Coolant splashes the back of a robot's base, where a steel connector plate, 232 × 162 mm with 8 mm corner radii, closes an opening of 192 × 120 mm with 16 mm corner radii; this part seals the joint to IP54. Measured from the common centre of plate and opening, ten M6 screws stand at ±36 and ±108 mm across by ±73 mm up, and at ±108 mm on the middle line. Each passes through a steel washer, 11 mm across and 1.6 mm thick, that lies between plate and base and sets their gap; 3,000 seals are needed a year.

The washers hold the gap at 1.6 mm, so the sheet must be thicker than that, but not so stiff that the plate bows between screws. Soft closed-cell NBR foam, 3 mm thick, meets both limits: the washers squeeze it by 47% at some 0.2 MPa, which stresses the plate to only about 30 MPa. NBR stands up to oil and coolant.

Solid NBR, 2 mm thick and squeezed by a fifth, would miss the second of these limits. Rubber in so wide and thin a band can hardly spread: with its faces held by friction, even a soft grade of 50 Shore A needs about 11 MPa for that squeeze, or 220 N per millimetre of band. Between screws 72 mm apart, a 20 mm strip of the 4 mm steel plate would see 220 × 72² / 12 / 53 = 1,800 MPa, so the plate would bow and the squeeze would be lost midway.

The outline follows the plate and the window follows the opening, which leaves a band 20 to 21 mm wide. A band this wide needs no groove in either face.

The ten holes are 11 mm, so each washer sits inside the rubber and bears metal on metal. At least 6.5 mm of unbroken rubber remains between a hole and the window, and 2.5 mm outside it.

All edges go straight through the sheet, so one stroke of a steel-rule die cuts the piece. The holes also place it on the screws during assembly.

CAD program (CadQuery, mm):

```python
"""Connector gasket."""

import cadquery as cq

GASKET = 3  # soft closed-cell NBR foam, before it is squeezed; solid rubber would bow the plate

PANEL_OPENING = (192, 120, 16)  # length, width and corner radius
PANEL_HOLES = [*((u, v) for u in (-108, -36, 36, 108) for v in (-73, 73)), (-108, 0), (108, 0)]
GASKET_STOP = 11  # a washer in the gasket at each screw limits its squeeze to 47%
CONNECTOR_GASKET = (232, 162, 8)  # length, width and corner radius


def panel(length, width, radius):
    """A plate with round corners, as thick as the gasket."""
    return (
        cq.Workplane("XY")
        .rect(length, width)
        .extrude(GASKET)
        .edges("|Z")
        .fillet(radius)
    )


holes = cq.Workplane("XY").pushPoints(PANEL_HOLES).circle(GASKET_STOP / 2).extrude(GASKET)

result = panel(*CONNECTOR_GASKET).cut(panel(*PANEL_OPENING)).cut(holes)
```
